- Lower half of a small air filter: carries the membrane and plugs into a soft tube.
- Datum: the membrane's underside; up is toward the cover.
- Membrane: PVDF disc, 22 across, 0.15 thick, to be sealed all round.
- Cover: polypropylene, welded in ultrasonically. Its plug is 22.2 across from +0.35 to +0.65, then widens to 23.0 by +1.05. Its brim, 25 across, stops at +1.8. Twelve radial ribs on its underside, 0.6 wide, end at +0.35.
- Tube below: TPE, 6.35 outside, 3.2 bore, with nothing clamped round it. Pull 15 N.
- Air either way at up to 200 ml/min and 0.35 bar; at least 2.2 cm² of membrane open.
- Gamma sterilised; 4 to 40 °C.
- 20,000 a year.

The membrane needs a sealed edge and a supported middle. It lies in a 22.4 seat on a raised land, 19.6 to 21.2 across, to which it is heat-sealed. Twelve ribs, 0.6 wide and level with the land, carry it against 0.35 bar from above and leave 2.5 cm² open over a chamber 0.5 deep. Air from the tube lifts it 0.2, onto the cover's ribs.

I mould the base in polypropylene, like the cover, so that the two weld. It must be a medical grade stabilised for gamma, as plain polypropylene turns brittle. The 22.4 bore guides the cover's 22.2 pilot and is 0.3 a side tight on the 23.0 part, which melts its way in. A groove round the land, 0.3 deep, takes the flash.

With no clamp on the tube, the barb has three 4.1 crests, 2 apart. I estimate 18 N of hold in the widest tube, still to be tested. A small hub stops the tube. The mould's slides end at the leading crest, so no seam crosses the face that seals.

CAD program (build123d, mm):

```python
"""Filter base."""

from build123d import *

PLAY = 0.2
BARB_L, BARB_NECK, BARB_STEM_R, BARB_CREST_R, BARB_TIP_R = 8.5, 4.5, 1.8, 2, 1.55
VENT_CRESTS, VENT_CREST_R = (6, 4, 2), 2.05  # from the root of the filter's barb, which has no collar and holds by its crests alone
PASSAGE_R, PASSAGE_MOUTH_R = 1.1, 1.2
FILTER_R = 12.5
FILTER_WALL = 1.1
RIM_TOP = 1.8
MEMBRANE_R = 11
OPEN_R = 9.8
LAND_R = 10.6
TRAP = 0.3
STOP_R, STOP_H = 2.6, 1  # hub under the base, against which the vent tube stops
PLENUM, SUPPORTS, SUPPORT_W, SUPPORT_FROM, SUPPORT_TO = 0.5, 12, 0.6, 3.2, 10.2  # ribs that carry the membrane
SEAT_R, SHELL = MEMBRANE_R + PLAY, PLENUM + FILTER_WALL


def corners(section, *places):
    """The section's corners at these (r, z)."""
    return [section.vertices().sort_by_distance(place)[0] for place in places]


def barb(root, crests=(BARB_NECK,), crest_r=BARB_CREST_R):
    """Outline of a barb that hangs from z = root, from its bore round to its root."""
    tip = root - BARB_L
    teeth = [(r, root - crest) for crest in crests for r in (crest_r, BARB_STEM_R)]
    return [(PASSAGE_MOUTH_R, tip), (BARB_TIP_R, tip), *teeth, (BARB_STEM_R, root)]


def supports():
    """Plan of the radial ribs in a filter shell."""
    with BuildSketch() as ribs:
        with PolarLocations((SUPPORT_FROM + SUPPORT_TO) / 2, SUPPORTS):
            SlotOverall(SUPPORT_TO - SUPPORT_FROM, SUPPORT_W)
    return ribs.sketch


with BuildPart() as base:
    with BuildSketch(Plane.XZ) as section:
        Polygon(*barb(-SHELL - STOP_H, VENT_CRESTS, VENT_CREST_R), (STOP_R, -SHELL - STOP_H), (STOP_R + 0.3, -SHELL), (FILTER_R - 0.1, -SHELL),
                (FILTER_R, RIM_TOP), (SEAT_R, RIM_TOP), (SEAT_R, -TRAP), (LAND_R + 0.1, -TRAP), (LAND_R, 0),
                (OPEN_R, 0), (OPEN_R, -PLENUM), (PASSAGE_R, -PLENUM), align=None)
        fillet(corners(section, (FILTER_R, -SHELL)), 1.2)
        fillet(corners(section, (BARB_STEM_R, -SHELL - STOP_H), (STOP_R, -SHELL)), 0.3)
    revolve(axis=Axis.Z)
    extrude(supports(), amount=-PLENUM)

result = base.part
```
